Base on which a broadcast camera sits and slides until it balances. Datum: the tilt axis, x forward, y across.
- Camera: flat base 150 x 112 mm, with 3/8-16 threads 11 mm deep at x = -8 and 40 in its middle position. It must slide 25 mm each way and lock.
- Below, two cage clamps have M4 threads at x = 36 and 56, y = 28 mm each way. A lens-rod clamp has two at x = 103, y = 10 mm each way.
- Below, a motion sensor board is centred at x = -66. It has two M2.5 screws, one 16 mm behind and 18 mm left of its centre, the other 16 mm ahead and 18 mm right, and its cover has M3 screws 30 mm each way across.
- The payload is 7 kg, and the sensor must feel the same motion as the camera.
- Outdoors; 40 a year.

The camera has to slide over the plate, so nothing may stand above its top. I mill it from aluminium 6061-T6, 205 x 76 x 8 mm, and countersink all six M4 screws into the clamps.

Both camera screws run in one slot, 10 mm wide and 98 mm between end centres: their 48 mm pitch plus 50 mm of travel. Underneath, a 15 mm wide recess, 2 mm deep, guides the screw heads. It leaves 6 mm under the heads, so a 16 mm screw enters the camera by 10 of its 11 mm.

Beside the recess and two countersinks, 43 mm of the width keeps its full 8 mm. If all 7 kg acted 60 mm from a clamp, it would bend with 4.1 N m over 459 mm³, or 9 MPa. The thickness is there for stiffness and threads.

Behind the slot the plate stays solid and holds the sensor's M2.5 and M3 threads, so the board is fixed to the same piece of metal as the camera.

CAD program (CadQuery, mm):

```python
"""Camera plate. The camera slides 25 each way on it to balance the tilt axis. z = 0 is its underside, 56 below that axis."""

import cadquery as cq

CAMERA_SHIFT = 50
POST_X = 24
BAR_PITCH = 44
CAMERA_SCREWS = (-8, 40)
DECK_T, DECK_RECESS, DECK_REAR, DECK_FRONT, DECK_W = 8, 2, -92, 113, 76
BASE_CLAMP_Y, TWIN_SCREWS = 28, (-10, 10)
ROD_CLAMP_X = 103
SENSOR_X = -66
SENSOR_SCREWS = [(-16, -18), (16, 18)]
SENSOR_COVER_SCREWS = [(0, -30), (0, 30)]
CLEAR = {2.5: 2.9, 3: 3.4, 4: 4.5, 5: 5.5, 6: 6.6}

DECK_SCREWS = [(POST_X + BAR_PITCH / 2 + x, side * BASE_CLAMP_Y) for side in (-1, 1) for x in TWIN_SCREWS] + [(ROD_CLAMP_X, y) for y in TWIN_SCREWS]

rear, front = CAMERA_SCREWS
part = (
    cq.Workplane("XY")
    .center((DECK_FRONT + DECK_REAR) / 2, 0)
    .rect(DECK_FRONT - DECK_REAR, DECK_W)
    .extrude(DECK_T)
    .edges("|Z")
    .fillet(10)
)
for width, depth in (10, DECK_T), (15, DECK_RECESS):  # for 3/8-16 UNC camera screws
    slot = (
        cq.Workplane("XY")
        .center((rear + front) / 2, 0)
        .slot2D(front - rear + CAMERA_SHIFT + width, width)
        .extrude(depth)
    )
    part = part.cut(slot)

result = (
    part.faces(">Z")
    .workplane(origin=(0, 0, 0))
    .pushPoints(DECK_SCREWS)
    .cskHole(CLEAR[4], 2.24 * 4, 90)
    .pushPoints([(SENSOR_X + x, -y) for x, y in SENSOR_SCREWS])
    .hole(2.5)
    .pushPoints([(SENSOR_X + x, y) for x, y in SENSOR_COVER_SCREWS])
    .hole(3)
)
```
